This part lifts a hot, loaded rotisserie spit out of a countertop oven with one hand. Positions are from the spit axis, midway between its two lifting necks.

- Necks: round, 4.5 mm in diameter, centred 157 mm to either side. Each has a 7 mm long floor between shoulders that rise 0.75 mm to a 6 mm square bar.
- Oven: on the axis, a bracket stands 168 mm to one side and a drive socket 167 mm to the other. The door opening is 135 mm toward the user, and the hand stays outside it.
- Load: 32 N, shared equally by the necks, with no lasting bend wherever the hand holds.
- The spit must be free to turn while it hangs, and must stay on at a 30° tilt in any direction.
- Mass: up to 300 g.
- It touches metal at 230 °C briefly, never enters food, and is washed after use.
- 200,000 a year, at low cost.

One hand has to carry two points 314 mm apart, so I bend a single wire: a U grip, two shoulders and two arms, with no welds. It stays out of the food, so low-carbon steel of 355 MPa yield, nickel-chrome plated after bending, is enough and cheaper than stainless.

The worst grip is at the far end, 304 mm from the axis. Each side carries 16 N, so 6.5 mm wire sees 16 × 304 / 27 = 180 MPa in bending, about 194 MPa with torsion. A 5 mm wire would see 396 MPa and stay bent; 8 mm would weigh about 375 g.

Each arm dips 15 mm into a V with 55° slopes, where the round neck settles and can turn. The wire fits the 7 mm neck floor, and the shoulders hold it sideways to about 40°.

The shoulders lie 153 mm back, beyond the door opening. All corners share a 10 mm centre-line radius, except the 16.5 mm end of the grip, and the tips keep 13 mm straight for the bender to hold.

CAD program (CadQuery, mm):

```python
"""Handle."""

from math import cos, radians, sin, tan
import cadquery as cq

NECK_SPAN = 314
WIRE_D, WIRE_R, WIRE_CHAMFER = 6.5, 10, 0.5
ARM_L, ARM_LEAN, TIP_L = 153, 1.5, 27.5
GRIP_L, GRIP_R = 151, 16.5
CRADLE_DIP, CRADLE_SLOPE = 15, 55


def handle_path():
    """The wire's centre line from tip to tip; the origin lies midway between the centres of the cradles' arcs."""
    slope, lean = radians(CRADLE_SLOPE), radians(ARM_LEAN)
    vee, level, turn = -WIRE_R / cos(slope), CRADLE_DIP - WIRE_R, GRIP_R - ARM_L - GRIP_L
    side_view = [(TIP_L * cos(slope), vee + TIP_L * sin(slope)), (0, vee), ((vee - level) / tan(slope), level), (-ARM_L, level)]
    arm = [(NECK_SPAN / 2 - y * tan(lean), y, z) for y, z in side_view]
    points = [cq.Vector(*p) for p in [*arm, (GRIP_R, -ARM_L, level), (GRIP_R, turn, level)]]
    half = cq.Wire.makePolygon(points).fillet(WIRE_R)
    bend = cq.Edge.makeThreePointArc(
        cq.Vector(GRIP_R, turn, level), cq.Vector(0, turn - GRIP_R, level), cq.Vector(-GRIP_R, turn, level)
    )
    return cq.Wire.assembleEdges([*half.Edges(), bend, *reversed(half.mirror("YZ").Edges())])


path = handle_path()
handle = (
    cq.Workplane(cq.Plane(origin=path.positionAt(0), normal=path.tangentAt(0)))
    .circle(WIRE_D / 2)
    .sweep(path)
    .faces("%PLANE")
    .edges()
    .chamfer(WIRE_CHAMFER)
)

result = handle
```
